Two fingertips lift the hot lid of a coffee pot by this part, often wet, and swing it up through 107°. It stands on a ten-sided flat, 9.7 mm across flats, at the lid's peak, and an M3 screw comes up through the middle of that flat and reaches 5.4 mm beyond it. The lid gets as hot as the steam under it, the screw must stay tight through years of heating and washing, and 100,000 are needed a year.

Fingers must not feel the lid's heat, so the knob is phenolic, which insulates and keeps its shape in steam. A thread cut in phenolic would crumble with time, so the knob is compression moulded over a knurled brass insert, 4.5 mm across and 8 mm long, with 7 mm of M3 thread for the screw's 5.4 mm.

The foot is 9.6 mm across corners and stays within the flat. From there eight sides widen to about 16.5 mm across corners some 15 mm up, so wet fingertips catch under the flare instead of slipping off. A shallow crown, 2.8 mm high, closes the top.

The widest line, at the crown's edge, is also where the mould parts. The body's taper and the crown's slope then serve as draft in both directions. About 2 mm of phenolic remains round the insert at the foot, the thinnest place.

The model, in CadQuery:

```python
"""Knob."""

import cadquery as cq

CORNER_R = 0.6
KNOB_SIDES = 8
KNOB_FOOT_R = 4.8
KNOB_TOP_R = 8.4
KNOB_TIP_R = 0.5
KNOB_H = 15.2
KNOB_CROWN = 2.8
INSERT_D = 4.5
INSERT_L = 8

knob = (
    cq.Workplane("XY")
    .polygon(KNOB_SIDES, 2 * KNOB_FOOT_R)
    .workplane(offset=KNOB_H)
    .polygon(KNOB_SIDES, 2 * KNOB_TOP_R)
    .workplane(offset=KNOB_CROWN)
    .polygon(KNOB_SIDES, 2 * KNOB_TIP_R)
    .loft(ruled=True)
)
knob = knob.edges(
    cq.selectors.BoxSelector(
        (-KNOB_TOP_R, -KNOB_TOP_R, 1), (KNOB_TOP_R, KNOB_TOP_R, KNOB_H + 0.1)
    )
).fillet(CORNER_R)
knob = knob.cut(cq.Workplane("XY").circle(INSERT_D / 2).extrude(INSERT_L))

result = knob
```
